Over the top shelf of a serving robot an arch joins two columns. This piece is the arch's underside, directly above open food, so nothing may drip or fall through it. The origin is on the floor under the centre, y along the robot. Above it runs a steel strap with its underside at z 1183. M4 screws come from below at (±48, ±58), through this piece and the strap, into the arch's outer shell. A camera, 40 mm square, hangs through the strap down to z 1176 at the centre. The column linings end at z 1049, with their faces at y ±195. The outer shell's rims leave 222 mm between them at the foot and 220 at the top. Between y −130 and 130, everything below z 1150 must stay free for dishes. 2,000 a year, wiped daily.

I mould it in ABS, 3 mm thick, as one curved band from column to column. A crown of 800 mm radius turns down through 115 and 190 mm into the columns' faces, so there is no corner for grease to sit in. It stays 0.5 mm clear of the rims on each side.

Left open, these slits and the 1 mm joints at the feet let water from the cloth run in and drip back onto the food. Unbonded, the feet are loose too: beyond the screws only the 3 mm skin carries them, and they give about 1.5 mm for each newton of wiping. So once the screws are in, I have both slits and both foot joints filled, 3 mm deep and flush with the skin, with food-grade MS polymer sealant, which also ties the band's edges to the rims. To lift the outer shell off later, the beads along the rims must be cut, and gunned afresh when it is back.

The camera hangs lower than a plain band would allow. A shallow ball-shaped swelling of 200 mm radius takes it in. It dips 11 mm, to z 1167, and leaves 6 mm under the camera's middle. So no opening is needed above the food, and the dishes keep their room.

The only holes are the four for the screws. Each has a 12.5 mm well that bears on the strap, with the head's seat at z 1179.5. That leaves 3.5 mm of plastic to clamp, and the 2.2 mm heads disappear into the skin.

CAD program (CadQuery, mm):

```python
"""Arch liner."""

import math
import cadquery as cq

WALL = 3
SEAM = 0.5
FAR = 400  # reaches beyond the body
HEIGHT = 1200
CAP_Z = 1050
SCOOP = ((112.5, HEIGHT + 20), -89.4)
WINDOW_TOP = 1178
WINDOW = ((800, 6), (115, 54), (190, 25), (1850, 11), (305, 20), (65, 34), (125, 30))


def corners(x, y, about=(0, 0)):
    return [(about[0] + i * x, about[1] + j * y) for j in HANDS for i in HANDS]


HANDS = (-1, 1)
DOWN = cq.Vector(0, 0, -1)
CLEAR = {4: 4.5}
BLISTER_R, BLISTER_DEPTH = 200, 11
BRIDGE_Z = 1183
CAP_SCREWS, CAP_SEAT_Z = corners(48, 58), 1179.5


def rod(at, along, d, length, draft=0):
    """A round boss or hole that starts at a point, and grows by its draft."""
    if draft:
        return cq.Solid.makeCone(d / 2, d / 2 + length * math.tan(math.radians(draft)), length, cq.Vector(*at), along)
    return cq.Solid.makeCylinder(d / 2, length, cq.Vector(*at), along)


def scoop_x(z, inset=0):
    """Where the long edge of the band lies at a height."""
    (x, top), heading = SCOOP
    lean = math.radians(90 + heading)
    return x + (top - z) * math.tan(lean) - inset / math.cos(lean)


def window(grow=0):
    y, z, heading = 0, WINDOW_TOP + grow, 0
    half = cq.Workplane("YZ", origin=(-FAR, 0, 0)).moveTo(y, z)
    for size, turn in WINDOW:
        r = size + grow
        a, b, c = (math.radians(heading + turn * part) for part in (0, 0.5, 1))
        cy, cz = y - r * math.sin(a), z - r * math.cos(a)
        middle = (cy + r * math.sin(b), cz + r * math.cos(b))
        y, z = cy + r * math.sin(c), cz + r * math.cos(c)
        half = half.threePointArc(middle, (y, z))
        heading += turn
    return half.lineTo(0, z).close().extrude(2 * FAR).mirror("XZ", union=True)


def blister(inset=0):
    """The swelling under the arch that holds the ceiling camera."""
    centre = (0, 0, WINDOW_TOP - BLISTER_DEPTH + BLISTER_R)
    return cq.Workplane(cq.Plane(centre, (0, 0, 1), (1, 0, 0))).sphere(BLISTER_R - inset)


def liner_band(low, high):
    """A length of the window's lining, between the shells' rims."""
    foot, top = scoop_x(low, WALL + SEAM), scoop_x(high, WALL + SEAM)
    band = (
        cq.Workplane("XZ", origin=(0, FAR, 0))
        .polyline([(-foot, low), (foot, low), (top, high), (-top, high)])
        .close()
        .extrude(2 * FAR)
    )
    return window(WALL).intersect(band).cut(window())


liner = liner_band(CAP_Z, HEIGHT)  # sealant fills the gaps round its edges once it is screwed up
liner = liner.union(blister().intersect(window(WALL / 2)))
liner = liner.cut(blister(WALL))
for x, y in CAP_SCREWS:  # screw wells
    liner = (
        liner.union(cq.Workplane(obj=rod((x, y, BRIDGE_Z), DOWN, 12.5, 5, 1)))
        .cut(cq.Workplane(obj=rod((x, y, CAP_SEAT_Z), DOWN, 8.4, 6, 1)))
        .cut(cq.Workplane(obj=rod((x, y, BRIDGE_Z), DOWN, CLEAR[4], 6)))
    )

result = liner
```
